On the left-hand positioner of a fibre alignment station, a lift stage carries an arm that reaches right, to the fibre. This part links the stage to the arm's first joint, which lies lower and further right.

Datum: the middle of the lift stage's mounting face; x to the right, z up. Both neighbours lie in front of this one plane.
- Lift stage: 60 × 60 mm, with M4 screws at x and z ±25 that come from the front and reach 6 mm past the plane.
- Arm joint: spans x 46 to 75 and begins at z −59. M4 threads at x 53 and 68, z −29 and −50.
- Two 3 mm dowels stand 5 mm out of the joint at x 60.5, z −24 and −55. They set the arm's position; their pitch may vary slightly.
- The breadboard lies at z −71, and the part sinks 7 mm in use.
- Load: 15 N, with 2.7 N m about the datum.
- 60 a year.

Since both neighbours share a plane, a flat plate joins them without adding an error of angle. It is milled from 12 mm thick 6061-T6 aluminium and anodised, with the dowel holes masked.

The outline covers the stage, then slants down at 48° to a foot 29 mm wide that matches the arm joint. The foot ends at z −59, so 5 mm remain above the board at the lowest position. The narrowest section between the two is about 38 mm wide. There 2.7 N m gives about 0.9 MPa in the plate's plane. Even if all of it bent the plate across its 12 mm, that would be 3 MPa, and some 0.5 mrad over the 72 mm between the middles of the two groups of screws: a steady sag that the alignment takes out. So strength and stiffness are ample and the slanted corner can go.

The stage's screws run into threads through the plate. The arm's screws come from behind, in counterbores that leave 4 mm under the heads.

The lower dowel enters a reamed hole and fixes the position. The upper one enters a slot along the pair's line, with 0.5 mm of room each way, and fixes only the angle.

The part in build123d (millimetres):

```python
"""Drop plate L."""

from collections import namedtuple
from math import radians, tan
from build123d import *

X, Y, Z = Vector(1, 0, 0), Vector(0, 1, 0), Vector(0, 0, 1)
CUT = Mode.SUBTRACT
Metric = namedtuple("Metric", "pitch clear counterbore head socket")
METRIC = {2: Metric(0.4, 2.4, 4.4, 3.8, 1.5), 3: Metric(0.5, 3.4, 6, 5.5, 2.5), 4: Metric(0.7, 4.5, 8, 7, 3),
          5: Metric(0.8, 5.5, 10, 8.5, 4), 6: Metric(1, 6.6, 11, 10, 5), 8: Metric(1.25, 9, 15, 13, 6)}
POINT = 1 / tan(radians(59))  # height of a drill's point over its radius
PLAY = 0.04  # a dowel's room across its slot; the round hole has half of it
DOWEL_D = 3
DOWEL_HOLE = 6
DOWEL_FLOAT = 0.5  # the second dowel of a pair has so much room each way along its slot
SEAT = 4  # metal under a sunk screw's head
LEAD_IN = 0.3
TAP, REAM = "tap", "ream"
STACK_X, LIFT_INSET = 283, 7
LIFT_X = STACK_X - LIFT_INSET
LIFT_Z = 71
DROP_T, DROP_TOP, DROP_SLANT = 12, 38, 48
TIP = Vector(5, -100, 167)  # the end face of the fibre block in its seat
STAGE = 60
STAGE_HOLES = 25


class Frame:
    """Axes in which a group of pieces is laid out."""

    def __init__(self, origin=(0, 0, 0), x=X, y=Y, z=Z):
        self.origin, self.x, self.y, self.z = Vector(origin), x, y, z
        self.hand = round(x.cross(y).dot(z))

    def way(self, v):
        v = Vector(v)
        return self.x * v.X + self.y * v.Y + self.z * v.Z

    def at(self, p):
        return self.origin + self.way(p)

    def sub(self, origin=(0, 0, 0), x=X, y=Y, z=Z):
        return Frame(self.at(origin), self.way(x), self.way(y), self.way(z))

    def place(self, p=(0, 0, 0), z=Z, x=None):
        x = x or (X if abs(z.dot(X)) < 1e-6 else Y if abs(z.dot(Y)) < 1e-6 else Z)
        return Plane(self.at(p), self.way(x), self.way(z)).location


Arc = namedtuple("Arc", "frame radius row span screws swing wall half floor table tip push spring spring_x mouth")
YAW = Arc(Frame((0, 0, -137)), radius=165, row=15, span=7.7, screws=3.8, swing=2.5, wall=140, half=25, floor=18, table=7,
          tip=Vector(183, -24, 17), push=Y, spring="Stage spring", spring_x=165, mouth=-25)
YAW_BEAM_X = (196, 225)
YAW_BOTTOM = YAW.frame.origin.Z - YAW.floor
YAW_BEAM_SCREWS = [(x, z) for x in (203, 218) for z in (-146, -125)]
YAW_BEAM_DOWELS = [(sum(YAW_BEAM_X) / 2, z) for z in (-151, -120)]


def polygon(*corners):
    """A sketch through corners (u, v), or (u, v, radius) where one is rounded."""
    with BuildSketch() as sketch:
        Polygon(*[c[:2] for c in corners], align=None)
        for u, v, radius in (c for c in corners if len(c) == 3):
            fillet(sketch.vertices().sort_by_distance((u, v, 0))[0], radius)
    return sketch.sketch


def slot(a, b, width):
    with BuildSketch() as sketch:
        middle = ((a[0] + b[0]) / 2, (a[1] + b[1]) / 2)
        SlotCenterPoint(middle, b, width)
    return sketch.sketch


def prism(sketch, axis, start, end, mode=Mode.ADD, frame=Frame()):
    """Extrudes a sketch along x (drawn in y, z), y (drawn in x, z) or z (drawn in x, y)."""
    plane, way = {"x": (Plane.YZ, X), "y": (Plane.XZ, Y), "z": (Plane.XY, Z)}[axis]
    extrude(frame.place() * Pos(way * start) * (plane * sketch), end - start, dir=frame.way(way), mode=mode)


def drilled(points, way, *steps, blind=False):
    """Holes from points along way, in steps of (diameter, depth) or (diameter, depth, TAP or REAM).
    A blind one ends in the drill's point; a reamed mouth from 5 mm up has a lead-in."""
    upward = {"align": (Align.CENTER, Align.CENTER, Align.MIN), "mode": CUT}
    with Locations(*[Plane(Vector(p), z_dir=way).location for p in points]):
        for d, depth, *_ in steps:
            Cylinder(d / 2, depth, **upward)
        if blind:
            with Locations((0, 0, depth)):
                Cone(d / 2, 0, d / 2 * POINT, **upward)
        mouth = steps[0][0] / 2
        if REAM in steps[0] and mouth >= 2.5:
            Cone(mouth + LEAD_IN, mouth - LEAD_IN, 2 * LEAD_IN, **upward)


def reamed(points, way, d, depth, blind=False):
    """H7."""
    drilled(points, way, (d, depth, REAM), blind=blind)


def threaded(points, way, size, depth):
    """Threads that run out into the open."""
    drilled(points, way, (size, depth, TAP))


def counterbored(points, way, size, through, seat=SEAT):
    drilled(points, way, (METRIC[size].counterbore, through - seat), (METRIC[size].clear, through))


def slotted(a, b, way, width, depth):
    """A slot along way, whose ends are centred on the points a and b."""
    extrude(Plane(a, b - a, way) * slot((0, 0), ((b - a).length, 0), width), depth, dir=way, mode=CUT)


def dowel_holes(points, way, through=0):
    """For the piece that slips onto them: a reamed hole locates it, and a slot that points at the hole clocks it, whatever their pitch.
    Hole and slot are masked for anodising."""
    first, second = map(Vector, points)
    along = (second - first).normalized() * DOWEL_FLOAT
    reamed([first], way, DOWEL_D + PLAY / 2, through or DOWEL_HOLE, blind=not through)
    slotted(second - along, second + along, way, DOWEL_D + PLAY, through or DOWEL_HOLE)


def four(u, v):
    return [(a * u, b * v) for a in (-1, 1) for b in (-1, 1)]


def make_drop_plate_r():
    """The right-hand plate, which reaches down and toward -x to the arm's first joint; the left one is its mirror image.
    Its origin is the middle of the lift stage's mounting face, and it lies behind that face, toward +y."""
    half = STAGE / 2
    shift, corner = TIP - Vector(LIFT_X, 0, LIFT_Z), LIFT_INSET - half
    inner, outer, bottom = YAW_BEAM_X[0] + shift.X, YAW_BEAM_X[1] + shift.X, YAW_BOTTOM + shift.Z
    knee = DROP_TOP - (corner - inner) * tan(radians(DROP_SLANT))
    with BuildPart() as part:
        prism(polygon((half, -half, 3), (half, DROP_TOP, 3), (corner, DROP_TOP, 5), (inner, knee, 5), (inner, bottom), (outer, bottom),
                      (outer, -half - 14, 8.5), (outer + 14, -half, 8.5)), "y", 0, DROP_T)
        threaded([(x, 0, z) for x, z in four(STAGE_HOLES, STAGE_HOLES)], Y, 4, DROP_T)
        counterbored([(x + shift.X, DROP_T, z + shift.Z) for x, z in YAW_BEAM_SCREWS], -Y, 4, DROP_T)
        dowel_holes([(x + shift.X, 0, z + shift.Z) for x, z in YAW_BEAM_DOWELS], Y)
    return part.part


part = make_drop_plate_r()

with BuildPart() as left:
    add(mirror(part, Plane.YZ, mode=Mode.PRIVATE))

result = left.part
```
